- Fills the gap where a mower's welded guard rails bolt to the machine. The parts are made with 1 mm of room at each joint, so that they go together in spite of weld distortion.
- Datum: midway between the joint's two M8 bolts, which stand 45 mm apart, one above the other.
- The bracket's flat there is 75 mm high; it is free for 18 mm on either side of the bolts' line.
- At the two front joints a second shim goes over the same bolts, between the machine's side plate and a tab of its hood. The tab is flat for 14 mm ahead of the bolts' line and 16 mm behind it.
- The shim goes in last, from above, with both bolts in place but loose. It must not fall out once they are tight.
- Vibration, rain. 1,800 a year.

The bolts are already through the joint when the shim goes in, so closed holes are no use. One slot, 9 mm wide and open at the bottom, drops over both bolts at once. Its upper end stops on the top bolt, which sets the height without looking.

The piece is 26 x 75 mm, as high as the bracket, with 8.5 mm of metal on each side of the slot. That lies under the bolts' clamping area and stays on the bracket's flat, and on the hood tab's with 1 mm to spare. Clamped there, it is held by friction, and the closed top hangs on the upper bolt.

The gap sets the thickness at 1 mm. DC01 sheet comes in that gauge, and a laser cuts the pieces nested close together with no tool to pay for. The corners are rounded to 3 mm for the fitter's fingers, and zinc plating protects the cut edges.

The model, in CadQuery:

```python
"""Rail shim."""

import cadquery as cq

CLEAR = {3: 3.4, 4: 4.5, 5: 5.5, 6: 6.6, 8: 9, 10: 11}  # clearance holes
SHIM_T = 1  # box, hood and rails go on with this much room a side, and shims take it up
BRACKET_H = 75
BRACKET_PITCH = 45
SHIM_W = 26

slot = (
    cq.Workplane("YZ")
    .center(0, -BRACKET_PITCH / 2)
    .slot2D(2 * BRACKET_PITCH + CLEAR[8], CLEAR[8], 90)
    .extrude(SHIM_T, both=True)
)

shim = cq.Workplane("XY").box(SHIM_T, SHIM_W, BRACKET_H).edges("|X").fillet(3).cut(slot)

result = shim
```
